Three optical distance sensors behind the front skin of a robot must look straight ahead and 34° to each side. Take x and y from the robot's upright axis, with the front at −y, and heights from the floor. The sensors' mounting faces are to lie 176.5 mm from the axis, square to their view, with centres 163 mm high. Each has two ears for M3 screws, 37 mm apart on a level line, and weighs a few grams. The support is two upright steel channels. Their front flanges lie at y = −190 and span x = ±40 to ±64, with an M4 thread in each at x = ±52, 140 mm high; their webs run back from x = ±40. The sensors' aim must not depend on the assembler. 4,000 are needed a year.

If all three sensors sit on one piece, their angles to each other come from the folding and not from the assembler. I fold it from a single strip of galvanised steel, 1.5 mm thick and 43 mm high. At 4,000 a year it is laser-cut and bent on the brake, with no die to pay for.

The middle seat lies 13.5 mm behind the flanges' front faces. The strip therefore dips back between the two channels, and the 52 mm wide seat clears their webs by 14 mm each side. From there it slopes out at 60°, lies flat across each flange for the M4 screw, and slopes back at 75° past the flange's edge. The wings then turn to 34°. That makes eight bends, all with a 1.5 mm inner radius.

Each seat has two 3.2 mm holes for the ears. The M4 holes are 4.5 mm and sit low in the strip, clear of the sensors.

The part in FreeCAD (millimetres):

```python
"""PSD bracket."""

from math import cos, radians, sin, tan
import FreeCAD as App
import Part
from FreeCAD import Vector

Y = Vector(0, 1, 0)
Z = Vector(0, 0, 1)
CLEAR_M4 = 4.5
BODY_R = 230
STRIP_Z = 163
POST_W = 80
POST_FLANGE = 24
POST_SCREW_ZS = (140, 380)
FRONT_POST = (40, -150)
PSD_T, PSD_Z, PSD_WING, PSD_ANGLE, PSD_JOGS = 1.5, (133, 176), 26, 34, (60, 75)  # three seats, and the slopes by which the bracket goes round the uprights
PSD_EARS = 37
PSD_DEPTH = 13.5
PSD_NEAR = 40
PSD_SEAT = BODY_R - PSD_NEAR - PSD_DEPTH  # so that its blind zone lies inside the shell
BOARD_HOLE = 3.2


def polar(r, angle, z=0):
    return Vector(r * sin(radians(angle)), -r * cos(radians(angle)), z)


def both(spots):
    """The spots and their mirror images on the right side."""
    return [Vector(s * x, y, z) for x, y, z in spots for s in (1, -1)]


PSD_SCREWS = both([(FRONT_POST[0] + POST_FLANGE / 2, FRONT_POST[1] - POST_W / 2 - PSD_T, POST_SCREW_ZS[0])])


def rod(at, way, d, length):
    return Part.makeCylinder(d / 2, length, at, way)


def folded(path, t, r, width):
    """A strip of sheet along a middle line, with inner bend radius r."""
    points = [Vector(x, y, 0) for x, y in path]
    ways = [(b - a).normalize() for a, b in zip(points, points[1:])]
    middle = r + t / 2

    def outline(side):
        """The edges at a distance to the left of the middle line, and their two ends."""
        first = start = points[0] + Z.cross(ways[0]) * side
        edges = []
        for p, u, v in zip(points[1:-1], ways, ways[1:]):
            turn = 1 if u.cross(v).z > 0 else -1
            setback = middle * tan(u.getAngle(v) / 2)
            centre = p - u * setback + Z.cross(u) * (turn * middle)
            a = p - u * setback + Z.cross(u) * side
            b = p + v * setback + Z.cross(v) * side
            top = centre + (p - centre).normalize() * (middle - turn * side)
            edges += [Part.LineSegment(start, a).toShape(), Part.Arc(a, top, b).toShape()]
            start = b
        last = points[-1] + Z.cross(ways[-1]) * side
        edges.append(Part.LineSegment(start, last).toShape())
        return edges, first, last

    right, right_first, right_last = outline(-t / 2)
    left, left_first, left_last = outline(t / 2)
    end = Part.LineSegment(right_last, left_last).toShape()
    start = Part.LineSegment(left_first, right_first).toShape()
    profile = Part.Wire(right + [end] + left[::-1] + [start])
    return Part.Face(profile).extrude(Z * width)


PSDS = [(polar(PSD_SEAT, a, STRIP_Z), polar(1, a + 90), polar(1, a)) for a in (0, PSD_ANGLE, -PSD_ANGLE)]
PSD_BACK, PSD_MIDDLE = FRONT_POST[1] - POST_W / 2 - PSD_T / 2, polar(PSD_SEAT - PSD_T / 2, PSD_ANGLE)
PSD_ROOT, PSD_TIP = (PSD_MIDDLE + polar(s * PSD_WING, 90 + PSD_ANGLE) for s in (-1, 1))
PSD_FLAT = (PSD_WING + (PSD_T / 2 - PSD_SEAT - PSD_BACK) / tan(radians(PSD_JOGS[0])), PSD_ROOT.x - (PSD_ROOT.y - PSD_BACK) / tan(radians(PSD_JOGS[1])))
PSD_HALF = [(PSD_WING, PSD_T / 2 - PSD_SEAT), *[(x, PSD_BACK) for x in PSD_FLAT], (PSD_ROOT.x, PSD_ROOT.y), (PSD_TIP.x, PSD_TIP.y)]
PSD_PATH = [(-x, y) for x, y in PSD_HALF[::-1]] + PSD_HALF
PSD_HOLES = [(origin + along * (s * PSD_EARS / 2), way) for origin, along, way in PSDS for s in (1, -1)]

bracket = folded(PSD_PATH, PSD_T, PSD_T, PSD_Z[1] - PSD_Z[0]).translated(Vector(0, 0, PSD_Z[0]))
bracket = bracket.cut([rod(p, Y, CLEAR_M4, PSD_T) for p in PSD_SCREWS])
bracket = bracket.cut([rod(p + way, way * -1, BOARD_HOLE, PSD_T + 2) for p, way in PSD_HOLES])

result = bracket
Part.show(result)
```
